One shaft is to serve in two places on a tray line: under conveyor belts and inside the undriven rollers of a soil feeder. It turns at up to 45 rpm and drives nothing.

All positions are from the shaft's middle, alike on both sides.
- Flange bearings, bore 20 mm: inner rings from 198 to 224 mm, balls at 205 mm, set screw at 220 mm.
- On a conveyor: belt pulleys, bore 20 mm, at 100 mm. Total belt pull 800 N.
- In a feeder: roller hubs, bore 20 mm, from 134 to 163 mm. Total belt pull 1,350 N.
- Pulleys, hubs and bearings are slid on from the ends by hand and held by their own set screws.
- A guard stands 226 mm out in one of the places.
- Damp, dusty air.
- 420 a year.

Nothing is driven through this shaft and every neighbour brings its own set screw. It needs no keyway, shoulder or groove, and one plain bar suits both places.

It is 448 mm long, so each end is flush with its bearing's inner ring, gives the set screw full support and stays 2 mm clear of the guard.

The two loads come out alike. On a conveyor, 400 N x 105 mm = 42 N m. In a feeder, 675 N x 56.5 mm = 38 N m. On a 20 mm bar with a modulus of 781 mm³ the worse one gives 54 MPa, which C45 carries easily in rotating bending.

The bar is turned to length and ground to 19.96 mm. That leaves 0.04 mm in the 20 mm bores, and still 0.024 mm under 8 µm of zinc, so the parts slide on by hand along the whole length. Chamfers of 1 mm lead them on. Zinc plating keeps off rust, which would otherwise lock the hubs in place.

CAD program (CadQuery, mm):

```python
"""Idler shaft."""

import cadquery as cq

BORE = 20
GROUND = 0.04
SHAFT = BORE - GROUND
IDLER_HALF = 224  # where the shaft ends: past the bearing


def make_shaft():
    """Along z, with the idler shaft's middle at z = 0."""
    return (
        cq.Workplane("XY")
        .workplane(offset=-IDLER_HALF)
        .circle(SHAFT / 2)
        .extrude(2 * IDLER_HALF)
        .faces("<Z or >Z")
        .edges()
        .chamfer(1)
    )


result = make_shaft()
```
